Please design the piece that presses a fuse's end blade against its copper terminal. Each of three 600 A fuses has two, so we need 3,000 a year. A fuse must lift out upward after one bolt per end is slackened, yet must not be thrown out upward by a fault.

Datum: the centre of an 11 mm hole in the terminal's upright face, y out from the face, z up.

- The face is flat from z = -31 to 62 and 52 mm wide. A spanner reaches the terminal only from behind.
- The fuse blade lies on the face, centred at z = 35. It is 6.35 mm thick and 50.8 mm high; the standard allows up to 51.7.
- The fuse body begins 27.3 mm to one side of the hole, at worst.
- At one end of each fuse an 8 mm pin stands 6 mm out of the face at z = 18.

The joint runs warm, in air at 40 °C.

With the bolt below the fuse blade, the clamp has to work as a lever. Its heel bears on the terminal from z = -28 to -10, the bolt pulls at z = 0, and the upper part presses on the blade.

All of this is one constant section, so it is an aluminium extrusion sawn to 54 mm, which fits beside the fuse body. Tin protects the joint with the copper.

The spanner works from behind, so the clamp itself is tapped M10. Its thread is 15 mm long, one and a half diameters, which suits aluminium.

The pocket for the blade is 6.35 mm deep, level with the blade when the heel is down, and clears the pin, which stands 6 mm out. It is 52 mm high, for blades up to 51.7. A lip above it hooks 2.85 mm over the blade's top edge. That holds the fuse in, and about 3 mm of slack at the bolt frees it.

The section is 15 mm thick at the bolt, where it bends most, and tapers to about 8 mm at the top.

The model, in build123d:

```python
"""Fuse clamp. Stands on its heel; its bolt squeezes the fuse's blade against the terminal, and its lip keeps the fuse in under a fault."""

from build123d import *

PLAY = 0.3
FUSE_BLADE_W = 50.8
FUSE_BLADE_T = 6.35
FUSE_MAX_W = FUSE_BLADE_W + 0.9
FUSE_Z = 185
CLAMP_Z = 150
CLAMP_T = 17
CLAMP_L = 54
BACKWARD = Rot(-90, 0, 0)
UP = (Align.CENTER, Align.CENTER, Align.MIN)
CUT = Mode.SUBTRACT


def outline(*corners, mode=Mode.ADD):
    """A closed outline; a third number rounds that corner."""
    with BuildSketch() as shape:
        Polygon(*[corner[:2] for corner in corners], align=None)
        for x, y, *radius in corners:
            if radius:
                fillet(shape.vertices().sort_by_distance((x, y, 0))[0], radius[0])
    add(shape.sketch, mode=mode)


CLAMP_STEP, CLAMP_LIP = FUSE_Z - CLAMP_Z - FUSE_MAX_W / 2, FUSE_Z - CLAMP_Z + FUSE_MAX_W / 2 + PLAY
CLAMP_SECTION = [(0, -28), (CLAMP_T, -28), (CLAMP_T, 10), (14, 67), (6, 67), (3.5, CLAMP_LIP), (FUSE_BLADE_T, CLAMP_LIP), (FUSE_BLADE_T, CLAMP_STEP), (2, CLAMP_STEP), (2, -10), (0, -10)]

with BuildPart() as clamp:
    with BuildSketch(Plane.YZ):
        outline(*CLAMP_SECTION)
    extrude(amount=CLAMP_L / 2, both=True)
    with Locations(BACKWARD):
        Cylinder(5, CLAMP_T, align=UP, mode=CUT)

result = clamp.part
```
